This is one half of the wall of a hollow side cabinet, 2070 high and 220 deep, in an air shower tunnel. It also carries controls. 100 a year.

Datum: x outward from the passage face, y from the cabinet's middle seam, z up from the lower end; right-handed, with this half at negative y.
- The other half is welded on at y = 0. Decks inside are notched there, 12 deep from the outer face and 7 wide.
- The inner wall's edge is welded on at x = 0, y = -375.
- The next cabinet butts at y = -425: M8 bolts at x = 110, z = 270 and 1800; the joint is sealed with a gunned bead.
- Passage face: M18 sensor at y = -398, z = 570; 22 mm stop switch at y = -392, z = 1200; 25 mm cable grommet at y = -398, z = 2030.
- Outer face: isolator with a 22 mm neck at y = -150, z = 1710, and M4 screws at y, z = (-174, 1734) and (-126, 1686).
- Wiped with isopropanol.

One sheet can form the whole half: skin, end wall and the strip beside the inner wall. I fold it three times from 1.2 mm stainless 304, which takes the wiping without paint.

The first leg is an 11 mm flange at the middle seam. It gives the weld two edges to join, and stays inside the decks' 12 mm notch. Then come 425 mm of skin, 220 of end wall and a 50 mm stile, which ends where the inner wall begins.

The folds have an inside radius of 2.5 mm. Where two cabinets butt, their rounded edges leave a groove that holds the sealant.

All openings are cut in the flat by laser: 9 mm for the M8 bolts, 18.5 for the sensor, 22.3 for the stop switch and the isolator's neck, 25 for the grommet and 4.5 for the M4 screws. The three holes in the stile keep clear of both its fold and its free edge, so the weld to the inner wall runs on unbroken.

CAD program (CadQuery, mm):

```python
"""Left beam shell. It also carries an inside stop, and the isolator."""

import cadquery as cq

HEIGHT = 2100
MODULE = 850
BASE = 30  # from the ground to the cabinet's lower end; the heights of sensor, grommet, isolator and stop below are from the ground
DEPTH = 220  # of a side cabinet
SHEET = 1.2
SHOW_R = 2.5  # inside radius of the long folds that show, which are air-bent on a wide die
CLEAR = {3: 3.4, 4: 4.5, 5: 5.5, 6: 6.6, 8: 9}  # ISO 273, medium
CABINET_H = HEIGHT - BASE
MID_Z = BASE + CABINET_H / 2
SEAM = 11
STILE = 50
JOINT_BOLTS = [(DEPTH / 2, s * 765) for s in (-1, 1)]  # x, and z from the middle; none pierces the filter chambers
BEAM_D, BEAM_AT = 18, (398, 600)  # y, z of the M18 light barrier
STILE_GROMMET, STILE_WAY = 25, (398, 2060)  # y, z of the signal cables' own way between roof and cabinet
ISOLATOR_Y, ISOLATOR_Z = 150, 1740  # on the left wall, as low as the dry top compartment lets it stand
ISOLATOR_SCREWS = [(-24, -24), (24, 24)]
BUTTON_HOLE = 22.3
INSIDE_STOP = (392, BASE + 1200)


def shell():
    """Half a cabinet: seam flange, one strip of the skin, end wall and stile. z = 0 is half its height."""
    end = -MODULE / 2
    r = SHOW_R + SHEET  # outside radius of the folds
    return (
        cq.Workplane("XY")
        # outside
        .moveTo(DEPTH - SEAM, 0)
        .lineTo(DEPTH - r, 0)
        .tangentArcPoint((DEPTH, -r), relative=False)
        .lineTo(DEPTH, end + r)
        .tangentArcPoint((DEPTH - r, end), relative=False)
        .lineTo(r, end)
        .tangentArcPoint((0, end + r), relative=False)
        .lineTo(0, end + STILE)
        # inside
        .lineTo(SHEET, end + STILE)
        .lineTo(SHEET, end + r)
        .tangentArcPoint((r, end + SHEET), relative=False)
        .lineTo(DEPTH - r, end + SHEET)
        .tangentArcPoint((DEPTH - SHEET, end + r), relative=False)
        .lineTo(DEPTH - SHEET, -r)
        .tangentArcPoint((DEPTH - r, -SHEET), relative=False)
        .lineTo(DEPTH - SEAM, -SHEET)
        .close()
        .extrude(CABINET_H / 2, both=True)
    )


def holes(plane, spots, d, depth):
    return plane.pushPoints(spots).circle(d / 2).extrude(depth)


end_wall = cq.Workplane("XZ", origin=(0, -MODULE / 2, 0))
stile = cq.Workplane("YZ")
side_wall = cq.Workplane("YZ", origin=(DEPTH, 0, 0))

isolator = (-ISOLATOR_Y, ISOLATOR_Z - MID_Z)
isolator_screws = [(isolator[0] + y, isolator[1] - x) for x, y in ISOLATOR_SCREWS]

result = (
    shell()
    .cut(holes(end_wall, JOINT_BOLTS, CLEAR[8], -SHEET))
    .cut(holes(stile, [(-BEAM_AT[0], BEAM_AT[1] - MID_Z)], BEAM_D + 0.5, SHEET))
    .cut(holes(stile, [(-STILE_WAY[0], STILE_WAY[1] - MID_Z)], STILE_GROMMET, SHEET))
    .cut(holes(stile, [(-INSIDE_STOP[0], INSIDE_STOP[1] - MID_Z)], BUTTON_HOLE, SHEET))
    .cut(holes(side_wall, [isolator], BUTTON_HOLE, -SHEET))
    .cut(holes(side_wall, isolator_screws, CLEAR[4], -SHEET))
)
```
